I need the post of a swing arm. It joins two links and carries a tilting box. Measure x from the swing axis, box toward −x, and z from the arm's centre height.

The upper link sits on top at z 209: M8 at x −192 and −140, y ±20; 8 mm pins at x −166, y ±28; an M10 stud dips up to 10 mm in at x −166. The lower link is underneath at z −194: M8 at x −178 and −140, y ±16; pins at x −184 and −131.

The box hangs on a 16 mm pin at x −188, z 131, in 20 mm bushes, between ears 50.4 mm apart that end at z 161. An M16 screw at z −169 pushes its foot away. Its back, at x −207, tilts 2° each way. Pin and screw see 3.7 kN each; the upper link passes 3.3 kN, acting at z 216.5. Weight counts.

Weight counts and the loads are modest, so this is one bar of 6061-T6, milled from both sides. Its ends and the screw's thread are finished in a jig.

The waist is 50 mm wide, to fit between the ears with 0.2 mm a side. Head and foot widen to 75 mm, so that the links' screws and pins have metal round them. The head begins at z 164, 3 mm above the ears.

The post is 82 mm deep at the top. The upper link's 3.3 kN acts about 85 mm above the pin, giving 0.28 kN m there. The 56 mm behind the bush bore carries that alone at 11 MPa.

The front stands 3 mm from the box at the top. Lower down it falls back to x −193, because 2° moves the box about 11 mm at the foot. The M16 thread runs through all 71 mm there. A 12 mm hole in the top gives the stud room.

CAD program (FreeCAD, mm):

```python
"""Upright. Wider at head and foot, where the links are screwed on; its front falls back to let the box tilt."""

import math
import FreeCAD as App
import Part
from FreeCAD import Vector

TILT_X = -188
TILT_Z = 131
DOWEL_D = 8
DOWEL_L = 16
SWING_LOCK_R = 166
LINK_Y = 37.5
LOWER_Z = -219
LOWER_T = 25
UPPER_Z = 209
POST_Y, UPRIGHT_X1, UPRIGHT_TOP_X, UPRIGHT_FOOT_X, UPRIGHT_HEAD, UPRIGHT_FOOT = 25, -122, -204, -193, 164, -178
UPPER_SCREWS = [(x, y) for x in (-192, -140) for y in (-20, 20)]
LOWER_SCREWS = [(x, y) for x in (-178, -140) for y in (-16, 16)]
UPPER_DOWELS, LOWER_DOWELS = [(-SWING_LOCK_R, y) for y in (-28, 28)], [(x, 0) for x in (-184, -131)]
UPRIGHT_ROUND = 10
TILT_SCREW_Z = -169
PITCH = {4: 0.7, 5: 0.8, 6: 1, 8: 1.25, 10: 1.5, 12: 1.75, 16: 2}
TAP_DRILL = {4: 3.3, 5: 4.2, 6: 5, 8: 6.8, 10: 8.5, 12: 10.2, 16: 14}
Z = Vector(0, 0, 1)
NX = Vector(-1, 0, 0)
NY = Vector(0, -1, 0)
NZ = Vector(0, 0, -1)


def drilled(d, spots, way, depth, blind=False):
    return [hole_tool("drill", d, Vector(*at), way, depth, blind) for at in spots]


def tapped(m, spots, way, depth, blind=False):
    return [hole_tool("tap", m, Vector(*at), way, depth, blind) for at in spots]


def reamed(d, spots, way, depth, blind=False):
    """H7 holes with a 0.5 lead-in."""
    return [hole_tool("ream", d, Vector(*at), way, depth, blind, sink=d + 1) for at in spots]


def dowelled(spots, way, depth):
    """Blind H7 holes for dowels that go in so deep."""
    return reamed(DOWEL_D, spots, way, depth + 1, blind=True)


def drill_depth(kind, d, depth, blind):
    """How deep the drill's full diameter goes: a blind thread has three pitches of run-out."""
    return depth + (3 * PITCH[d] if blind and kind == "tap" else 0)


def hole_tool(kind, d, at, way, depth, blind=False, sink=0):
    """What one hole takes away, from at along way."""
    r = d / 2
    tool = Part.makeCylinder(r, depth, at, way)
    if sink:
        tool = tool.fuse(Part.makeCone(sink / 2, r, sink / 2 - r, at, way))
    if blind:
        core = TAP_DRILL[d] / 2 if kind == "tap" else r
        deep = drill_depth(kind, d, depth, blind)
        if deep > depth:
            tool = tool.fuse(Part.makeCylinder(core, deep - depth, at + way * depth, way))
        tool = tool.fuse(Part.makeCone(core, 0, core / math.tan(math.radians(59)), at + way * deep, way))
    return tool


def mirrored(half):
    """An outline that is symmetric about the sketch's first axis."""
    return half + [(a, -b) for a, b in reversed(half)]


def outline(points):
    """A face through the points."""
    return Part.Face(Part.makePolygon(points + points[:1]))


UPRIGHT_Z0, TILT_BUSH = LOWER_Z + LOWER_T, 20
LINK_DOWELS = (dowelled([(x, y, UPRIGHT_Z0) for x, y in LOWER_DOWELS], Z, DOWEL_L / 2)
               + dowelled([(x, y, UPPER_Z) for x, y in UPPER_DOWELS], NZ, DOWEL_L / 2))
UPRIGHT_HOLES = (tapped(8, [(x, y, UPPER_Z) for x, y in UPPER_SCREWS], NZ, 22, blind=True)
                 + tapped(8, [(x, y, UPRIGHT_Z0) for x, y in LOWER_SCREWS], Z, 22, blind=True)
                 + reamed(TILT_BUSH - 0.03, [(TILT_X, POST_Y, TILT_Z)], NY, 2 * POST_Y)
                 + tapped(16, [(UPRIGHT_X1, 0, TILT_SCREW_Z)], NX, UPRIGHT_X1 - UPRIGHT_FOOT_X)
                 + LINK_DOWELS
                 + drilled(12, [(-SWING_LOCK_R, 0, UPPER_Z)], NZ, 10, blind=True))  # room for the swing knob's stud to draw down

section = [(UPRIGHT_Z0, LINK_Y), (UPRIGHT_FOOT, LINK_Y), (UPRIGHT_FOOT, POST_Y),
           (UPRIGHT_HEAD, POST_Y), (UPRIGHT_HEAD, LINK_Y), (UPPER_Z, LINK_Y)]
relief = [(UPRIGHT_TOP_X, UPRIGHT_Z0), (UPRIGHT_FOOT_X, UPRIGHT_Z0),
          (UPRIGHT_FOOT_X, TILT_SCREW_Z + 30), (UPRIGHT_TOP_X, TILT_Z - 30)]

piece = outline([Vector(UPRIGHT_TOP_X, y, z) for z, y in mirrored(section)]).extrude(Vector(UPRIGHT_X1 - UPRIGHT_TOP_X, 0, 0))
rounded = [(UPRIGHT_FOOT, POST_Y), (UPRIGHT_HEAD, LINK_Y)]
corners = [e for e in piece.Edges
           if e.BoundBox.XLength > 1
           and any(abs(e.CenterOfMass.z - z) < 0.01 and abs(abs(e.CenterOfMass.y) - y) < 0.01 for z, y in rounded)]
piece = piece.makeFillet(UPRIGHT_ROUND, corners)
piece = piece.cut(outline([Vector(x, -LINK_Y, z) for x, z in relief]).extrude(Vector(0, 2 * LINK_Y, 0)))
for hole in UPRIGHT_HOLES:
    piece = piece.cut(hole)

result = piece.removeSplitter()
Part.show(result)
```
